A drone's arm swings about an upright pivot, and must click into place by hand, with no loose pin. This latch stops the arm and holds it.

Datum: the pivot axis, x along the latched arm, z = 0 midway between two plates 20 mm apart.
- Arm: its root is a sleeve whose flank lies at y = 10.5 from x = 10 to 44. On that flank, 36 mm from the pivot and 22 degrees off x, is an upright bead, 17.9 tall. Its head is 4.4 wide, its neck 2.6, and it enters head first. The head's back slopes at 66 degrees to the pull.
- Plates: both have 3.2 mm holes at (25.2, 13.3) and (41.8, 13.3).

The motor twists the arm with up to 0.45 N m. The latch should hold at least 2 N m, yet open with 20 N at the motor, 349 mm from the pivot. Wet and sandy. 800 a year.

The arm's lift goes into the plates, so the latch only has to resist swinging. A one-piece snap in PA12 does this. It is printed upright, so that the jaws bend along the layers.

Two bosses, 6.2 mm in diameter and 20 high, fill the gap between the plates and are screwed from both sides. Each is cut flat at y = 10.5, where the sleeve comes to rest.

Between them two jaws, 10 mm long, taper from 2 to 1.5 mm. Their teeth stand 3.0 mm apart, so the 4.4 mm head spreads each by 0.7. As plain cantilevers they would strain by about 2 %; less in fact, since their root gives too. The jaws run together at that root, so a pull doesn't curl them open. Walls of 1.2 mm tie it to the bosses.

The teeth sit 0.15 mm up the bead's flanks, and so draw the sleeve against its stops without rattle. I estimate 2.5 N m of hold without friction and 4 with it, or 11 N at the motor. Both are to be tested.

The part in build123d (millimetres):

```python
"""Arm clip. Drawn about the arm's pivot. Two bosses, screwed between the plates, stop the sleeve; two jaws spring in behind its bead.
They run together at their roots, so that a pull doesn't curl them open"""

import math
from build123d import *

ST29_PILOT = 2.3
POST_H = 20
HUB_GAP = POST_H
SLEEVE_TO = 44
SLEEVE_W = 21
CATCH_R, CATCH_ANGLE, ARM_CLIP_SCREWS, ARM_CLIP_BOSS = 36, 22, (25.2, 41.8), (6.2, 13.3)  # from the pivot; a boss's diameter and distance from the arm's axis
BEAD_NECK = 1.3
BEAD_HEAD = 2.2
BEAD_FLANK = 66
JAW_ROOT, JAW_TIP, JAW_LONG, JAW_CATCH, JAW_PLAY, JAW_SLIT, JAW_ROOM = 2, 1.5, 10, 0.7, 0.25, 1, 1.1
CLIP_WALL, CLIP_BACK, CLIP_STANCE, ARM_CLIP_H = 1.2, 2.2, 6.2, HUB_GAP - 0.7
JAW_PRELOAD = 0.15  # the teeth stand this far up the bead's flanks, and so draw the sleeve against its stop


def spot(place, *at):
    return (place * Pos(*at)).position


CATCH = Rot(0, 0, CATCH_ANGLE) * Pos(CATCH_R, 0)  # on a sleeve; y is the way that its bead moves into the clip


def on_flank(x):
    """A point on the flank behind a bead's head, so far from its middle."""
    return x, (x - BEAD_NECK) / math.tan(math.radians(BEAD_FLANK))


tooth, inside, root = BEAD_HEAD - JAW_CATCH, BEAD_HEAD + JAW_PLAY, JAW_SLIT / 2 + JAW_ROOT
tip, leg, back = inside + JAW_TIP, root + JAW_ROOM, JAW_LONG + CLIP_BACK
flank = [(x, y + JAW_PRELOAD) for x, y in map(on_flank, (inside, tooth))]
jaw = [(JAW_SLIT / 2, JAW_LONG), (inside, 2), *flank, (tooth, -0.3), (BEAD_HEAD, -1.3), (tip - 0.4, -1.3), (tip, 1.2), (root, JAW_LONG)]
bosses = [(x, ARM_CLIP_BOSS[1]) for x in ARM_CLIP_SCREWS]
inner, outer = (spot(CATCH.inverse(), *at).Y + 1.5 for at in bosses)
with BuildPart() as clip:
    with BuildSketch() as spring:
        with Locations(CATCH):
            Polygon((-CLIP_STANCE - CLIP_WALL, inner), (-CLIP_STANCE, inner), (-leg, JAW_LONG), (leg, JAW_LONG), (CLIP_STANCE, outer), (CLIP_STANCE + CLIP_WALL, outer),
                    (leg + CLIP_WALL, JAW_LONG + 0.4), (root - 0.7, back), (0.7 - root, back), (-leg - CLIP_WALL, JAW_LONG + 0.4), align=None)
            Polygon(*jaw, align=None)
            Polygon(*[(-x, y) for x, y in jaw[::-1]], align=None)
        fillet(spring.vertices().sort_by_distance(spot(CATCH, 0, JAW_LONG))[:4], 0.4)
    extrude(amount=ARM_CLIP_H / 2, both=True)
    with BuildSketch():
        with Locations(*bosses):
            Circle(ARM_CLIP_BOSS[0] / 2)
        Rectangle(3 * SLEEVE_TO, SLEEVE_W, mode=Mode.SUBTRACT)
    extrude(amount=HUB_GAP / 2, both=True)
    with Locations(*bosses):
        Cylinder(ST29_PILOT / 2, HUB_GAP, mode=Mode.SUBTRACT)

result = clip.part
```
